This piece insulates the rear wall of a chiller's bath tank. The tank is at −15 °C and the air round it at 32 °C; no more than 3.5 W may leak in. Dew must not soak it.

The wall is 152.4 mm wide. Insulation 20 mm thick on both sides ends level with it and needs covering. Datum: the wall's centre line at the tank's underside, x right seen from the front, z up. A rim lies at z = 240.

Through the wall come:

- 12 mm stubs at (−30, 72.6) and (0, 202.6), whose hoses start 23 mm out
- 8 mm tubes at (68.5, 47.6) and (−68.5, 173.6)
- a 13.5 mm boss, 22 mm long, at (4, 47.6)
- a 27 mm lagged hose at (30, 17.6)

A thermostat, 32 mm across its screwed ears, sits at (15, 135.6). Nuts under the rim at x = ±55 need a spanner. Once all is fitted, foam tape fills the spanner's room, an 8 mm foam plug closes the opening over the thermostat, and lagging glued to the outer face covers the gaps round the tubes, the boss and the stub at (−30, 72.6). Yearly: 1,500.

Closed-cell foam insulates and takes up no dew. The slab is cut flat on a band knife and its holes are cored, so it needs no mould.

Thickness follows from the heat. The wall is 0.1524 × 0.24 = 0.037 m². With 0.036 W/mK and 47 K, 20 mm leaks 0.036 × 0.037 × 47 / 0.02 = 3.1 W. Ten millimetres would leak 6.3 W, over the limit. Twenty also ends short of the boss's face and the hose ends, which stay within reach.

The slab is 192.4 mm wide, so it covers the ends of both side pieces, and 240 mm high, up to the rim.

Stubs, tubes and boss all pass through 14 mm holes, so one corer cuts five of them. The lagged hose has a hole of its own 27 mm. A 40 mm opening leaves 4 mm beyond the thermostat's ears, for fitting its nuts. Its 8 mm plug leaks 0.036 × 0.00126 × 47 / 0.008 = 0.27 W where the full 20 mm would leak 0.11 W, so the foam leaks 3.3 W in all, still under the limit. The steel stubs and the boss carry in heat past the foam, which this sum leaves out. That may use up the 0.2 W to spare, so the whole leak has still to be measured on a tank with all fitted. Two half-round notches of 28 mm in the top edge give the spanner room under the rim.

The model, in build123d:

```python
"""Jacket back.

The origin is on the face that lies against the wall, on its centre line and 120 mm above the tank's underside.
x runs left seen from the front, against the brief's x; y runs up, and z out from the wall.
"""

from build123d import *

T = 1.2  # sheet of the tank and of the deck over it
HEIGHT = 536
CEILING = HEIGHT - T
TANK_Y = 5
PORT_X = 30
LAGGING_D = 27
TANK_W = 150
TANK_H = 240
FOAM = 20
RIM_HOLES = (110, 178)
SPANNER_NOTCH = 28
WELD_FLANGE, STOP_NUT_H = 1, 3.2  # a weld stud's flange, and the nut under it against which the rim is drawn
GASKET_GAP = WELD_FLANGE + STOP_NUT_H
TANK_TOP = CEILING - GASKET_GAP
TANK_Z = TANK_TOP - TANK_H
TANK_OUT = TANK_W / 2 + T
TANK_REAR = TANK_Y + TANK_OUT
COIL_X = 68.5
COIL_TURNS = 10
COIL_PITCH = 14
COIL_TOP = 463
COIL_FOOT = COIL_TOP - (COIL_TURNS - 1) * COIL_PITCH
RETURN_Z, SPILL_Z, PROBE_X, PROBE_Z, CUTOUT_X, CUTOUT_Z = 362, 492, 4, 337, 15, 425  # the two stubs, the boss (it takes a probe) and the thermostat: X from the centre line, Z as heights in the cabinet
JACKET_HOLE = 14
CUTOUT_POCKET = 40
PUMP_Z = 307
BACK = (0, 1, 0)
SIDES = (1, -1)
STANDING = (Align.CENTER, Align.CENTER, Align.MIN)


def spot(x, y, z, out):
    """A place on a face, its z axis pointing out of it and its x axis level."""
    return Location(Plane((x, y, z), x_dir=(1, 0, 0) if out[2] else (-out[1], out[0], 0), z_dir=out))


PROBE_AT = spot(PROBE_X, TANK_REAR, PROBE_Z, BACK)
CUTOUT_AT = spot(CUTOUT_X, TANK_REAR + WELD_FLANGE, CUTOUT_Z, BACK)
OUTLET_AT = spot(PORT_X, TANK_REAR, PUMP_Z, BACK)
TANK_STUBS = [spot(x, TANK_REAR, z, BACK) for x, z in ((-PORT_X, RETURN_Z), (0, SPILL_Z))]
COIL_TAILS = [spot(COIL_X, TANK_REAR, COIL_FOOT, BACK), spot(-COIL_X, TANK_REAR, COIL_TOP, BACK)]  # inlet, outlet
JACKET_BACK_HOLES = [*[(s, JACKET_HOLE) for s in (*TANK_STUBS, *COIL_TAILS, PROBE_AT)], (OUTLET_AT, LAGGING_D), (CUTOUT_AT, CUTOUT_POCKET)]
JACKET_Z = TANK_Z - T + TANK_H / 2
JACKET_BACK_AT = spot(0, TANK_REAR, JACKET_Z, BACK)
JACKET_NOTCHES = [Pos(s * RIM_HOLES[0] / 2, TANK_H / 2) for s in SIDES]  # in the slab's top edge


def holes(place, spots, d, reach=4):
    """Holes at places of the cabinet, in the piece that stands at place."""
    with Locations(*[place.inverse() * s for s in spots]):
        Cylinder(d / 2, 2 * reach, mode=Mode.SUBTRACT)


def make_jacket_front():
    with BuildPart() as foam:
        Box(2 * (TANK_OUT + FOAM), TANK_H, FOAM, align=STANDING)
        with Locations(*JACKET_NOTCHES):
            Cylinder(SPANNER_NOTCH / 2, FOAM, align=STANDING, mode=Mode.SUBTRACT)  # room for a spanner on the rim's nuts
    return foam.part


with BuildPart() as foam:
    add(make_jacket_front())
    for place, d in JACKET_BACK_HOLES:
        holes(JACKET_BACK_AT, [place], d, FOAM)

result = foam.part
```
